In a 350 A welding torch the live core runs inside a brass jacket that must stay dead. This part keeps the two apart at the front end and lets the shielding gas out. Positions are from the jacket's end, forward positive.
- Jacket: 18 mm outside, 16.4 inside. A glass-fibre sleeve covers the core up to -29.
- Core: 12 mm, narrowing to 10 from +16, passing right through. A collar on it, 16 mm across and 3 mm thick, pushes this part back against the jacket from +3.
- Gas leaves the core through four radial 2.5 mm holes at +11 and must flow on forward.
- Dead nozzle holder: 21 mm bore from 0 to +22, where a ceramic guard begins.
- Up to 200 °C beside the arc. 1,500 a year.

At 200 °C and with welding voltage across it, PTFE seems the natural choice: it insulates, stands the heat and turns easily from rod. But it creeps under load and grows too much with heat, so the part is turned from PEEK with 30% glass. It is 51 mm long and has two halves.

The rear half is a spigot that reaches 29 mm into the jacket and meets the glass-fibre sleeve, so no bare core faces the brass. It is 16.2 mm outside and 12.2 mm inside, with a 2 mm wall, and it centres the core.

The front half is a cup, 20.7 mm outside, that lines the nozzle holder up to +21.8. Its shoulder bears on the jacket's end. The core's collar presses on the 3 mm thick cup floor, which draws the parts together.

The cup is bored to 18 mm. Round the 12 mm core that leaves a 3 mm ring, into which the gas holes open, and the gas flows forward from there. The cup's 1.35 mm wall parts the live core from the holder to within 0.2 mm of the ceramic guard; at that gap 5.5 mm of air lies between them.

In PTFE, the part would not keep the jacket tight. The collar is 16 mm across and the jacket 16.4 mm inside, so the push reaches the jacket's end only as shear in the floor, and there PTFE creeps, the more so when hot. By 200 °C PTFE also grows about 2.7% and brass 0.4%: a cup 20.9 mm outside and ending at +22 would gain 0.5 mm on the holder both across and in length, where it would have 0.1 mm and nothing to spare.

PEEK with 30% glass is far stiffer and good for 250 °C. Even a 2 kN push is only 13 MPa of shear in the floor, which it bears at 200 °C. It grows by up to 1.2%, so the cup gains less than 0.2 mm on the holder both across and in length, and has 0.3 mm and 0.2 mm for it. It costs several times as much as PTFE, and its glass calls for carbide tools.

The part in build123d (millimetres):

```python
"""Torch insulator, of PEEK with 30% glass. z runs forward, and the jacket's end is at z = 44."""

from build123d import *

LEAD_IN = 0.5  # chamfer of every seat and spigot


def outline(*points):
    """A polygon; a third number rounds that corner."""
    if sum(a[0] * b[1] - a[1] * b[0] for a, b in zip(points, points[1:] + points[:1])) < 0:
        points = points[::-1]
    with BuildSketch() as shape:
        Polygon(*[p[:2] for p in points], align=None)
        for x, y, radius in [p for p in points if len(p) > 2]:
            fillet(shape.vertices().sort_by_distance((x, y, 0))[0], radius)
    return shape.sketch


def lathe(*profile):
    """A body of revolution about z from (diameter, z); a third number chamfers that corner."""
    points = []
    for before, (d, z, *size), after in zip(profile[-1:] + profile[:-1], profile, profile[1:] + profile[:1]):
        here = Vector(d / 2, z)
        near = [here + (Vector(p[0] / 2, p[1]) - here).normalized() * size[0] for p in (before, after)] if size else [here]
        points += [(p.X, p.Y) for p in near]
    with BuildPart() as solid:
        revolve(Plane.XZ * outline(*points), Axis.Z)
    return solid.part


NECK_D = 18
CONDUCTOR = (12, 8)
JACKET_BORE = 16.4
CONDUCTOR_HOLE = CONDUCTOR[0] + 0.2
SLEEVE_END = 15
JACKET_END = 44
INSULATOR_END = 65.8  # 0.2 short of the ceramic guard, as the cup outgrows the brass holder when hot
NOZZLE_THREAD = 22
TORCH_INSULATOR_D = NOZZLE_THREAD - 1
INSULATOR_FLOOR = JACKET_END + 3

outside, spigot, bore = TORCH_INSULATOR_D - 0.3, JACKET_BORE - 0.2, CONDUCTOR_HOLE  # the cup's 0.3 is room to grow, too

result = lathe((bore, SLEEVE_END), (spigot, SLEEVE_END, LEAD_IN), (spigot, JACKET_END), (outside, JACKET_END, 0.3), (outside, INSULATOR_END), (NECK_D, INSULATOR_END),
             (NECK_D, INSULATOR_FLOOR), (bore, INSULATOR_FLOOR))
```
